At the joint between a robot's crank and its link, a tapered roller bearing of 20 x 42 x 15 mm sits in each of the crank's two ears. The part wanted shuts in one bearing from outside and holds its outer ring in place. Measured from the ear's machined outer face, the ring's face lies 7 mm down a 42 mm bore, and a shim of about 0.5 mm goes on it to set the play.

The ear has four M6 threads, 12 mm deep, on a 96 mm circle. Thrust on the ring reaches about 6 kN. The rollers and cage must stay free, and fresh grease has to get to them through an M6 nipple in a dusty welding shop. Yearly need: 800.

Thrust and location both come down to one length: 7 mm less the 0.5 mm shim leaves a 6.5 mm spigot below the flange. Turning makes that length and the spigot's diameter in one chucking, so this is a turned C45 piece, drilled, tapped and blackened.

The spigot is 41.96 mm across and slides into the ear's bore. It is hollowed to 36 mm, so that it presses only on the outer ring, and the cage runs free in a small store of grease. The nipple's thread opens into this hollow from the middle of the cap.

The flange is 120 mm across and 8 mm thick. Its four screw heads are sunk 4 mm, which leaves 4 mm of metal under them and puts 8 mm of a 12 mm screw into the ear. Each screw carries 1.5 kN of the thrust, about 75 MPa in an M6.

The part in FreeCAD (millimetres):

```python
"""Pin cap."""

import math
import FreeCAD as App
import Part
from FreeCAD import Vector

SHIM = 0.5  # a bearing shim ring, 36 x 42, chosen from steps of 0.05 to set the play of the two tapered bearings
SLIP = 0.04  # clearance of a pilot, off the shaft
PITCH = {3: 0.5, 4: 0.7, 5: 0.8, 6: 1, 8: 1.25, 10: 1.5, 12: 1.75, 16: 2, 20: 2.5}
CLEARANCE = {3: 3.4, 4: 4.5, 5: 5.5, 6: 6.6, 8: 9, 10: 11, 12: 13.5, 16: 17.5, 20: 22}
COUNTERBORE = {4: 8, 5: 10, 6: 11, 8: 15, 10: 18, 12: 20, 16: 26, 20: 36}


def polar(r, angle):
    return r * math.cos(math.radians(angle)), r * math.sin(math.radians(angle))


def circle(z, r, count, start=0):
    return [Vector(*polar(r, start + 360 * k / count), z) for k in range(count)]


def drilled(place, d, deep, above=0):
    return Part.makeCylinder(d / 2, deep + above, place - Vector(0, 0, deep))


def cleared(places, m, depth, sunk):
    """Clearance holes for screws of size m, with the heads sunk so deep."""
    tools = []
    for place in places:
        tools.append(drilled(place, CLEARANCE[m], depth + 1))
        tools.append(drilled(place, COUNTERBORE[m], sunk, 2))
    return tools


def grease_inlet(places, depth):
    """For a nipple, DIN 71412 M6."""
    return [drilled(place, 6, depth + 2.5 * PITCH[6]) for place in places]


def stepped(outside, inside, start, chamfer):
    """The half section of a turned piece, from (diameter, z where it ends) steps, with its outer corners chamfered."""
    def run(steps):
        starts = [start, *(z for _, z in steps)]
        return [Vector(r, 0, h) for (d, z), z0 in zip(steps, starts) for r, h in ((d / 2, z0), (d / 2, z))]
    points = run(outside) + run(inside)[::-1]
    profile = []
    for a, b, c in zip(points[-1:] + points, points, points[1:] + points[:1]):
        before, after = a - b, c - b
        convex = before.z * after.x > before.x * after.z
        if convex and b.x > 0 and min(before.Length, after.Length) > 2.2 * chamfer:
            profile += [b + side * (chamfer / side.Length) for side in (before, after)]
        else:
            profile.append(b)
    return profile


def turned(profile, holes):
    face = Part.Face(Part.makePolygon(profile + profile[:1]))
    body = face.revolve(Vector(0, 0, 0), Vector(0, 0, 1), 360)
    for tool in holes:
        body = body.cut(tool)
    return body.removeSplitter()


CRANK_HALF = 60
EAR_IN = 30
LINK_BEARING, LINK_SEAL, LINK_SHOULDER = (20, 42, 15), (25, 42, 7), 36  # the shoulders leave the cages free
PIN_SHOULDER = EAR_IN + LINK_SEAL[2] + 1
CAP_D = 120
CAP_THICK = 8
CRANK_PIN_END = PIN_SHOULDER + LINK_BEARING[2]
PIN_CAP = stepped([(LINK_BEARING[1] - SLIP, 0), (CAP_D, CAP_THICK)], [(LINK_SHOULDER, -2), (0, CAP_THICK)], start=CRANK_PIN_END + SHIM - CRANK_HALF, chamfer=0.8)
PIN_CAP_HOLES = cleared(circle(CAP_THICK, 48, 4, 45), 6, CAP_THICK, 4)
PIN_CAP_INLET = grease_inlet([Vector(0, 0, CAP_THICK)], CAP_THICK + 2)

result = turned(PIN_CAP, PIN_CAP_HOLES + PIN_CAP_INLET)
Part.show(result)
```
